This is the bottom chassis of a 4U rack tape library. The rack bears it along both long edges; it bears every module, four magazines (24 N of cartridges each) and a travelling robot. 3,000 a year.

Datum: middle, rear, underside (x, y, z). Screws M3.
- Cover: inside at x ±222.5; screws (±220, 25/200/447/677, 34), (±93, 721, 171.5).
- Floor seats, z 3.5, nothing protruding below: (−103/111, 40/180), (±131/±196, 241), (±121, 267/382/502/622/737).
- Both sides (y, z): rails (297/502/707, 35/116), bulkhead (219, 100), release bars (50/170, 18), ears (718/737, 54). −x: shelf (40/180, 79). +x: pivot (340, 19).
- Upper rails' front ends rest at z 92.
- Bezel, y 750: (±91.3, 12.8/162.2).
- Cartridges pass outside x ±107, at z 14.5 to 85 and 95.5 to 166, and their magazines outside x ±117, at z 12 to 88 and 93 to 169; the robot's board with its bracket (x ±34, z to 100) and its elevator (x ±77, z 5.5 to 141) pass the front.
- Supplies slide in at x −210 to −111; a 1 mm tray at 124 to 209 is held down.
- Carriage stops at y 250.5 and 749.

Many small interfaces and 3,000 a year suit 1 mm galvanised steel, punched on a turret and folded: guides, stops and threads are formed from the sheet itself.

The pan is 440 mm wide, which leaves 2.5 mm to the cover for screw heads. Its sides rise to 132 mm, past the upper rail screws at 116. Dimples 2.5 mm deep lift the floor seats to z 3.5 and hide the 2.4 mm screw heads underneath.

At the front a frame folds up and back to the cover's screws. It is only 206 mm wide, so cartridges pass 4 mm beside it; a low sill takes its load out to the sides, and two lugs, at z 86.5 to 92 between the lower and the upper cartridges and ending 0.5 mm short of the magazines, bear the upper rails. An opening 164 mm wide and up to z 150 lets in air, the robot's board and its elevator, which has 5 mm on either side.

Lances fence the supplies, with slanted ones ahead to lead them in. Six raised hooks hold the tray down with 0.3 mm of play, and a lance and the sill stop the carriage.

The model, in CadQuery:

```python
"""Base."""

from math import sqrt
import cadquery as cq

X, Y, Z = (1, 0, 0), (0, 1, 0), (0, 0, 1)
SIDES = (-1, 1)


def at(points, way, along=None):
    """Places at these points, their z toward way and their x along along."""
    return [cq.Location(cq.Plane(origin=p, xDir=along, normal=way)) for p in points]


def grid(xs, ys):
    return [(x, y) for x in xs for y in ys]


T = 1
HALF = 223.5
HEIGHT = 175
DEPTH = 750
MID = HEIGHT / 2
DIMPLE, DIMPLE_D, COLLAR = 2.5, 7, 1.1
WALL = HALF - T - DIMPLE
ROOF = HEIGHT - T - DIMPLE
M3_CLEAR = 3.4
PORTAL, BASE_SIDE = 103, 132  # the cartridges stand out of their magazines, and pass beside the portal
RAIL_Y = 502
TRACK_SCREWS = (-235, -120, 0, 120, 235)
PORTAL_SCREWS = grid((-93, 93), [721])
FLOOR_SCREWS = {"left": grid([-103], (40, 180)), "right": grid([111], (40, 180)), "bulkhead": grid((-196, -131, 131, 196), [241]),
                "track": grid((-121, 121), [RAIL_Y + y for y in TRACK_SCREWS])}
FLOOR_DIMPLES = at([(x, y, T) for some in FLOOR_SCREWS.values() for x, y in some], Z)
SIDE_DIMPLES = [p for s in SIDES for p in at([(s * (HALF - T), y, 34) for y in (25, 200, 447, 677)], (-s, 0, 0))]
EAR_SCREWS = grid((718, 737), [54])
SHELF_SCREWS, BULKHEAD_SCREW = grid((40, 180), [79]), (219, 100)
BEZEL_SCREWS = grid((-91.3, 91.3), (-74.7, 74.7))
SUPPLY_X = (-210, -111)
FENCE, FUNNEL, FUNNEL_ANGLE = (20, 4), (14, 4), 8  # lances beside a supply, and slanted ones that lead it in
SUPPLY_FENCES = [p for s, x in zip(SIDES, SUPPLY_X) for p in at([(x + s * (0.8 - FENCE[1] / 2), y, T) for y in (82, 150)], Z, (0, s, 0))]
SUPPLY_FUNNELS = [cq.Location((x + 1.8 * s, 57, T), Z, (90 + FUNNEL_ANGLE) * s) * cq.Location((0, FUNNEL[1] / 2, 0))
                  for s, x in zip(SIDES, SUPPLY_X)]
TRAY_X = (124, 209)
HOOK = (20, 7, 2.3)  # lances over the edges of the controller's tray
TRAY_HOOKS = [p for s, x in zip(SIDES, TRAY_X) for p in at([(x + s * (HOOK[2] - HOOK[1] / 2), y, T) for y in (35, 105, 175)], Z, (0, s, 0))]
MOUTH = 117
MAG_HALF = 38
MAG_Z = (50, 131)
RAIL_FLOORS = [z - MAG_HALF for z in MAG_Z]
RAIL_SCREWS = grid((-205, 0, 205), [23])
MAIL_PIVOT = (340, 19)
BAR_Z = 18
BAR_SCREWS = (50, 170)
PARK = 360
TRAVEL = (-48.5, 296)
CARRIAGE_Y = (-61, 93)
END_STOP = (12, 4.8)
END_STOP_AT = at([(-70, PARK + TRAVEL[0] + CARRIAGE_Y[0] - (T + END_STOP[1]) / 2, T)], Z, (-1, 0, 0))


def box(x0, x1, y0, y1, z0, z1):
    return (cq.Workplane("XY").box(abs(x1 - x0), abs(y1 - y0), abs(z1 - z0))
            .translate(((x0 + x1) / 2, (y0 + y1) / 2, (z0 + z1) / 2)))


def spread(tool, places):
    """A copy of the tool at each place."""
    return cq.Workplane("XY").newObject([tool.val().moved(p) for p in places])


def rods(places, d, start, end):
    return spread(cq.Workplane("XY", origin=(0, 0, start)).circle(d / 2).extrude(end - start), places)


def holes(body, places, d, depth=T):
    return body.cut(rods(places, d, -depth, 0))


def fold(outer, inner, bends):
    """Bent sheet between two blocks, bent at these edges; the inside radius is T."""
    return outer.edges(bends).fillet(2 * T).cut(inner.edges(bends).fillet(T))


def collars(body, places):
    """Extruded and tapped M3."""
    return body.union(rods(places, 3 + T, 0, COLLAR)).cut(rods(places, 3, -T, COLLAR))


def dimples(body, places):
    cone = cq.Workplane(obj=cq.Solid.makeCone(DIMPLE_D / 2 + DIMPLE, DIMPLE_D / 2, DIMPLE))
    body = body.union(spread(cone, places)).cut(spread(cone.translate((0, 0, -T)), places))
    return body.cut(rods(places, M3_CLEAR, 0, DIMPLE))


def lances(body, places, w, l):
    window = box(-w / 2, w / 2, -l / 2, l / 2, -T, 0)
    tab = box(-w / 2, w / 2, -l / 2 - T / 2, -l / 2 + T / 2, -T / 2, l - T / 2)
    return body.cut(spread(window, places)).union(spread(tab, places))


def stepped(body, places, w, path):
    """Strips of width w cut free along both sides and pushed up: path is their underside, as (y, z)."""
    window = box(-w / 2, w / 2, path[0][0], -path[0][0], -T, 0)
    strip = (cq.Workplane("YZ", origin=(-w / 2, 0, 0))
             .polyline(path + [(y, z + T) for y, z in path[::-1]]).close().extrude(w))
    return body.cut(spread(window, places)).union(spread(strip, places))


base = fold(box(-WALL, WALL, 3, DEPTH - 2, 0, BASE_SIDE),
            box(-WALL + T, WALL - T, 3, DEPTH - 2, T, BASE_SIDE + T), "|Y and <Z")
base = base.union(box(-WALL + 4, WALL - 4, T, 3, 0, T))
portal = fold(box(-PORTAL, PORTAL, 714, DEPTH, 5, ROOF),
              box(-PORTAL, PORTAL, 714 - T, DEPTH - T, 5 - T, ROOF - T), "|X and >Y and >Z")
# sills take the portal's load to the sides
sill_y, sill_top = DEPTH - T / 2 - 10, RAIL_FLOORS[0] - T
sills = fold(box(-215, 215, sill_y, DEPTH, 0, sill_top),
             box(-215, 215, sill_y - T, DEPTH - T, T, sill_top + T), "|X and >Y and <Z")
base = base.union(sills).union(portal)
base = base.cut(box(-85, 85, 700, DEPTH - 8, ROOF - T, ROOF))
base = base.cut(box(-82, 82, DEPTH - 6, DEPTH, 0, 150))  # air, and room for the robot's board

for s in SIDES:
    # under the upper rail's front end
    base = base.union(box(s * PORTAL, s * (MOUTH - 0.5), DEPTH - T, DEPTH, RAIL_FLOORS[1] - T - 5.5, RAIL_FLOORS[1] - T))
    outside = [(RAIL_Y + y, z + floor) for y, z in RAIL_SCREWS for floor in RAIL_FLOORS] + [BULKHEAD_SCREW] + SHELF_SCREWS * (s < 0)
    base = holes(base, at([(s * WALL, y, z) for y, z in outside], (s, 0, 0)), M3_CLEAR)
    base = collars(base, at([(s * (WALL - T), y, z) for y, z in EAR_SCREWS], (-s, 0, 0)))
    base = collars(base, at([(s * WALL, y, BAR_Z) for y in BAR_SCREWS] + [(WALL, *MAIL_PIVOT)] * (s > 0), (s, 0, 0)))

base = collars(base, [p * cq.Location((0, 0, DIMPLE + T)) for p in SIDE_DIMPLES])
base = collars(base, at([(x, y, ROOF - T) for x, y in PORTAL_SCREWS], (0, 0, -1)))
base = holes(base, at([(x, DEPTH, MID + z) for x, z in BEZEL_SCREWS], Y), M3_CLEAR)
base = dimples(base, FLOOR_DIMPLES)
base = lances(base, SUPPLY_FENCES, *FENCE)
base = lances(base, SUPPLY_FUNNELS, *FUNNEL)
base = lances(base, END_STOP_AT, *END_STOP)
w, l, h = HOOK
base = stepped(base, TRAY_HOOKS, w, [(-l / 2, -T), (h - l / 2, h - T), (l / 2 - h * (sqrt(2) - 1), h - T)])

result = base
```
